Background: a robot's camera pod, moulded or printed in plastic, hangs on the end of a metal tilt shaft. Plastic alone would wear on the shaft, so a separate part joins the two.

Requirements, measured from the shaft's end inward:
- The shaft is 19.98 mm in diameter, with a flat 10 mm long, centred 7 mm from the end and 9.2 mm from the axis.
- The head's fixed housing begins 15.5 mm from the end.
- The pod has three M4 threads on a 38 mm circle, facing the housing. They start level with the shaft's end, one of them opposite the flat. Its round neck is 102 mm across and should keep at least 15 mm of wall.
- Pod and camera weigh up to 1.5 kg, centred 42 mm beyond the shaft's end.
- Tilt torque: up to 6 N m, both ways.
- The pod comes off the shaft by one screw, reached from the side.
- 60 pieces a year.

Between shaft end and housing there are 15.5 mm. A disc 14 mm thick uses most of that and leaves 1.5 mm of air. The pod's weight tips it with only 1.5 × 9.81 × 0.049 = 0.7 N m, which the 20 mm bore takes over its full length.

One M5 set screw, halfway along, presses on the shaft's flat. The flat gives it a face to bear on and sets the pod's angle. By friction alone, at 0.15 on flat and bore, 6 N m takes a force of 6 / (0.15 × 0.0192) = 2.1 kN on the screw, so it must be tightened firmly.

Three M4 screws pull the disc into the pod. Their heads are sunk 4.5 mm, clear of the housing, and 9.5 mm of metal stays under them. The diameter of 56 mm leaves 5 mm outside the counterbores and a thick neck on the pod. I turn and bore it from 6061-T6 bar, then drill and tap it in a jig.

CAD program (CadQuery, mm):

```python
"""Pod hub. Z = 0 is the face toward the housing, and the shaft ends at Z = 14; its flat faces +X."""

import cadquery as cq

CLEAR = {3: 3.4, 4: 4.5, 5: 5.5, 6: 6.6, 8: 9}  # ISO 273 medium
LEAD_IN = 0.5
SHAFT_D = 20
POD_HUB_D = 56
POD_HUB = (85.5, 99.5)
POD_HUB_PCD = 38


def pod_hub_profiles():
    length, r, bore = POD_HUB[1] - POD_HUB[0], POD_HUB_D / 2, SHAFT_D / 2
    return [(r, 0), (r, length - 1), (r - 1, length)], [(bore + LEAD_IN, 0), (bore, LEAD_IN), (bore, length)]


outside, bore = pod_hub_profiles()
length = outside[-1][1]

hub = (
    cq.Workplane("XZ")
    .polyline(outside + bore[::-1])
    .close()
    .revolve(360, (0, 0, 0), (0, 1, 0))
)
hub = (
    hub.copyWorkplane(cq.Workplane("XY"))
    .polarArray(POD_HUB_PCD / 2, 60, 360, 3)
    .circle(CLEAR[4] / 2)
    .cutBlind(length)
)
hub = (
    hub.copyWorkplane(cq.Workplane("XY"))
    .polarArray(POD_HUB_PCD / 2, 60, 360, 3)
    .circle(8 / 2)
    .cutBlind(4.5)
)
hub = (
    hub.copyWorkplane(cq.Workplane("YZ", origin=(0, 0, length / 2)))
    .circle(5 / 2)
    .cutBlind(POD_HUB_D)
)

result = hub
```
